First gear of a small toy gearbox, fixed on the shaft of a brushed can motor that runs at 12,500 rpm.

The motor's shaft is 2 mm thick and ends 9 mm from the motor's front, which is our datum. The front's bearing boss takes up the first 1.6 mm. The pinion meets an acetal crown gear with 24 teeth, module 0.5, at right angles, for a reduction of 3 to 1. The crown's teeth lie between 6.95 and 7.95 mm from the datum. Their tips are 1.65 mm from the shaft's axis and their roots 2.75 mm.

The controller limits motor torque to 0.0012 N m, which a blocked toy reaches often. The gearbox is greased and closed for life, so the pinion must never work loose. With five motors in a kit we need 100,000 a year.

Three to one on 24 crown teeth means 8 teeth, at a pitch radius of 2 mm round a 2 mm shaft. Unshifted, the root would leave only 0.4 mm of wall. Shifting the profile outward by 0.45 module puts the root at 1.6 mm and leaves 0.6 mm.

The crown limits both ends of the tooth. The root clears the crown's tips by 0.05 mm. A shortened addendum keeps the tip at 2.58 mm, 0.17 mm short of the crown's roots.

The bore is 1.94 mm, a 0.06 mm press on the shaft, and needs no glue. The pinion is 3.6 mm long and ends flush with the shaft. The mesh then falls inside its length, and the rest adds grip.

Tooth force is 1.2 N mm / 2 mm = 0.6 N on 1 mm of crown tooth, about 4 MPa. PA6 bears that, stretches over the shaft without cracking and pairs well with acetal. At 100,000 a year it is injection moulded, with all its teeth in one mould half.

CAD program (CadQuery, mm):

```python
"""Motor pinion. z runs along the shaft, away from the motor; z = 0 is the pinion's near end, 5.4 mm from the motor's front."""

import math
import cadquery as cq

MODULE = 0.5
MOTOR_TEETH = 8
BACKLASH = 0.1
GEAR_PIN = 2
GEAR_PRESS = 0.06


def teeth(count, shift, length, addendum=1.0, module=MODULE):
    """A spur gear, 20 degrees. A pinion (shifted outward) has a tooth on x."""
    pitch, pressure = module * count / 2, math.radians(20)
    base, tip, root = pitch * math.cos(pressure), pitch + module * (addendum + shift), pitch - module * (1.25 - shift)
    involute = lambda r: math.sqrt(max(r * r / base / base - 1, 0)) - math.acos(min(base / r, 1))
    half = lambda r: module * (math.pi / 2 + 2 * shift * math.tan(pressure) - BACKLASH) / 2 / pitch + involute(pitch) - involute(r)
    point = lambda r, a: (r * math.cos(a), r * math.sin(a))
    step = 2 * math.pi / count

    outline = cq.Workplane("XY")
    for k in range(count):
        middle = k * step
        rise, fall = ([point(r, middle + side * half(r)) for r in (root, base, (base + tip) / 2, tip)] for side in (-1, 1))
        outline = outline.lineTo(*rise[0]) if k else outline.moveTo(*rise[0])
        outline = (
            outline.lineTo(*rise[1])
            .threePointArc(rise[2], rise[3])
            .lineTo(*fall[3])
            .threePointArc(fall[2], fall[1])
            .lineTo(*fall[0])
        )
    return outline.close().extrude(length)


MOTOR_PINION_LENGTH = 3.6

result = (
    teeth(MOTOR_TEETH, 0.45, MOTOR_PINION_LENGTH, 0.7)
    .faces(">Z")
    .workplane(origin=(0, 0, MOTOR_PINION_LENGTH))
    .hole(GEAR_PIN - GEAR_PRESS)
)
```
